- Closes the underside of a drone's left wing and carries its air load and twist.
- Datum: leading edge at the root. The panel runs 1238 mm out; the leading edge sweeps back 80 mm, and the hinge line lies 222 mm back.
- The underside is about 13 mm below the chord plane at the root, 10 at the tip. It meets the upper skin at the leading edge.
- Ribs and foam webs support it, the webs about every 50 mm of chord.
- Two servos sit in ribs whose outboard faces are at 316.5 and 934.5. Each is 47 mm long fore and aft, centred 165 mm back, and needs 31 mm of room outboard of its rib to come out.
- A strut fitting, 22 x 4 mm, passes through at 575 out, 105 back. The skin shifts up to 2.7 mm along the span around it.
- An M3 screw is reached from below at 48 out, 90 back.
- Pressure about 0.9 kPa; -20 to 70 °C. 150 a year.

This is a long, shallow shell with one open side, which suits vacuum forming in ASA sheet; the openings are routed and drilled afterwards. With webs every 50 mm, 1 mm of skin spans little enough to hold its shape under 0.9 kPa.

Each servo gets a 46 x 56 mm opening that starts at its rib's outboard face. The 46 mm lets the servo slide out of the rib before it drops, and the 56 mm leaves 4.5 mm at each end of its ears. The corners are rounded to 4 mm so that cracks don't start there.

The strut fitting's slot is 28 x 8 mm. That gives 3 mm at each end, more than the 2.7 mm that the skin moves. A 7 mm hole passes the M3 screw's head.

The skin stops 0.15 mm short at the tip, and 0.08 mm below the chord plane, to leave a glue line. It also stops 0.15 mm short at the root, as clearance, because the wing comes off there.

The part in build123d (millimetres):

```python
"""Left lower skin, drawn as the right one and mirrored at the end.

The origin is in the drone's middle plane, 122 mm inboard of the leading edge at the root. The left wing runs toward -x; y points forward and z up from the chord plane.
"""

import math
from bisect import bisect
from functools import cache
from build123d import *

BOND = 0.15  # glue line at a skin
BUTT = 0.08  # half the glue line where two skins meet
WING_Z, INCIDENCE = 378, 3
ROOT_X = 122
FLAP_END = 770
PANEL_END = 1360
HINGE_Y, TRAIL_Y = -222, -300
LEADING = [(ROOT_X, 0), (450, 0), (690, -4), (900, -15), (1150, -40), (PANEL_END, -80)]
THICK = {1: 0.085, -1: 0.045}  # crown above and below the chord, as a share of it
AT_HINGE = {1: 14, -1: 5}
SKIN = 1.0
WING = Pos(0, 0, WING_Z) * Rot(INCIDENCE, 0, 0)
SPAR = (-90, 5.5, 25, 23)
LUG_PLAY = 3
WING_BOLT_X, WING_BOLT_WAY = 170, 7  # a screw through spar and joiner keeps each wing on
STRUT_Y = -104
STRUT_HEAD = (692, 346)
LUG_W = 22
LUG_EDGE = 6
LUG_X = STRUT_HEAD[0] - LUG_EDGE + LUG_W / 2
FIN_ROOT = 62
FIN_END = 475
SURFACES = {"flap": (ROOT_X + 2, FLAP_END - 1, 446), "aileron": (FLAP_END + 1, PANEL_END - 2, 1064), "ruddervator": (FIN_ROOT + 2, FIN_END - 2, 150)}
PUSHROD = 50
BAY = (46, 56)
BAY_AT = (15.5, 7)
LATCH_SCREWS = 10


def blend(rows, at):
    """The row at that station, on smooth curves through the rows that never overshoot them."""
    rates = [[(v - u) / (b[0] - a[0]) for u, v in zip(a, b)] for a, b in zip(rows, rows[1:])]
    slopes = [rates[0], *([2 * p * q / (p + q) if p * q > 0 else 0 for p, q in zip(a, b)] for a, b in zip(rates, rates[1:])), rates[-1]]
    k = min(max(bisect([r[0] for r in rows], at) - 1, 0), len(rows) - 2)
    h = rows[k + 1][0] - rows[k][0]
    t = (at - rows[k][0]) / h
    return [(1 + 2 * t) * (1 - t) ** 2 * a + t * (1 - t) ** 2 * h * p + t * t * (3 - 2 * t) * b + t * t * (t - 1) * h * q for a, b, p, q in zip(rows[k], rows[k + 1], slopes[k], slopes[k + 1])][1:]


def spaced(start, end, count):
    return [start + (end - start) * k / (count - 1) for k in range(count)]


def curve(points):
    """A spline with even parameters, so that the sections of a loft match point for point."""
    return Edge.make_spline([Vector(p) for p in points], parameters=list(range(len(points))))


def closed(*runs):
    """A closed wire: a spline through each run of points, and lines from run to run."""
    edges = []
    for run, after in zip(runs, runs[1:] + runs[:1]):
        if len(run) > 1:
            edges.append(curve(run))
        if (Vector(run[-1]) - Vector(after[0])).length > 1e-6:
            edges.append(Edge.make_line(run[-1], after[0]))
    return Wire(edges)


def foil(s):
    """Half thickness of a four-digit aerofoil at share s of its chord; 1 at the crown."""
    return 2.969 * math.sqrt(s) - 1.26 * s - 3.516 * s**2 + 2.843 * s**3 - 1.015 * s**4


def flank(lead, hinge, trail, thick, at_hinge, depth=0.0, stop=None, count=15):
    """(y, height) along one side of an aerofoil from its nose to the hinge line or to stop, that deep under the skin."""
    chord = lead - trail
    knee = (lead - hinge) / chord

    def point(u):
        s = u * u
        return Vector(lead - s * chord, math.copysign(thick * chord * foil(s), u) + (at_hinge - thick * chord * foil(knee)) * (s / knee) ** 2)

    last = hinge if stop is None else stop
    points = []
    for u in spaced(0, math.sqrt((lead - last) / chord), count):
        way = (point(u + 1e-4) - point(u - 1e-4)).normalized()
        points.append(point(u) + Vector(-way.Y, way.X) * depth)
    points[-1] += way * ((last - points[-1].X) / way.X)
    return [(p.X, p.Y if k else 0) for k, p in enumerate(points)]


def wing_flank(x, side, depth=0.0, stop=None):
    """Points of the wing's upper (1) or lower (-1) side at station x."""
    return [Vector(x, y, side * z) for y, z in flank(blend(LEADING, x)[0], HINGE_Y, TRAIL_Y, THICK[side], AT_HINGE[side], depth, stop)]


def panel_body(flank_at, start, end, hinge, side, depth=0.0, past=0.0):
    """One side of a wing or fin, down to its chord plane and back to the hinge line, or past both."""
    wires = []
    for x in spaced(start - past, end + past, max(round((end - start) / 70), 2)):
        run = flank_at(x, side, depth, hinge - past)
        below = [[Vector(x, run[0].Y + past / 10, -side * past)]] if past else []
        wires.append(closed(run, [Vector(x, run[-1].Y, -side * past)], *below))
    return Solid.make_loft(wires)


def slab(x=(-999, 999), y=(-1999, 1999), z=(-999, 999)):
    """A block between those limits."""
    return Solid.make_box(x[1] - x[0], y[1] - y[0], z[1] - z[0], Plane((x[0], y[0], z[0])))


def bore(at, way, d, depth):
    """The room of a hole that is drilled from that point."""
    return Solid.make_cylinder(d / 2, depth, Plane(at, z_dir=way))


def pane(width, height, r=0.0):
    """A rectangle about the origin, for a sketch."""
    face = Face.make_rect(width, height)
    return face.fillet_2d(r, face.vertices()) if r else face


CUT = Mode.SUBTRACT


def latch_holes(*seats):
    """(point, direction) of the screws of these seats."""
    return [(seat.from_local_coords((0, y, 1.5)), -seat.z_dir) for seat in seats for y in (-LATCH_SCREWS / 2, LATCH_SCREWS / 2)]


def wing_bays():
    return [(SURFACES[name][2], HINGE_Y + PUSHROD) for name in ("flap", "aileron")]


def bay_middle(x, y):
    """The bay lies outboard of the rib, so that the servo can be drawn out of it."""
    return x + BAY_AT[0], y + BAY_AT[1]


def bay_windows(*bays):
    return [Pos(bay_middle(*at)) * pane(*BAY, 4) for at in bays]


def lower_wing_windows():
    lug = Plane(WING).to_local_coords(Vector(LUG_X, STRUT_Y, STRUT_HEAD[1] + 10))
    return [*bay_windows(*wing_bays()), Pos(lug.X, lug.Y) * pane(LUG_W + 2 * LUG_PLAY, 8, 3.2)]


def wing_bolt_way():
    return [(wing_flank(WING_BOLT_X, -1, -1, SPAR[0])[-1], (0, 0, 1), WING_BOLT_WAY, 6)]


def panel_skin(flank_at, start, end, hinge, side, wall, windows=(), seats=(), drilled=()):
    with BuildPart() as skin:
        add(panel_body(flank_at, start, end, hinge, side))
        add(panel_body(flank_at, start, end, hinge, side, wall, 1), mode=CUT)
        add(slab(x=(0, 1999), z=(-BUTT, BUTT)), mode=CUT)
        for outline in windows:
            extrude(outline, 40, both=True, mode=CUT)
        for hole in (*((at, way, 3.4, 5) for at, way in latch_holes(*seats)), *drilled):
            add(bore(*hole), mode=CUT)
    return skin.part


WING_PANEL = (wing_flank, ROOT_X + BOND, PANEL_END - BOND, HINGE_Y)


@cache
def make_right_lower_skin():
    return panel_skin(*WING_PANEL, -1, SKIN, lower_wing_windows(), drilled=wing_bolt_way())


piece = make_right_lower_skin()

result = piece.mirror(Plane.YZ)
```
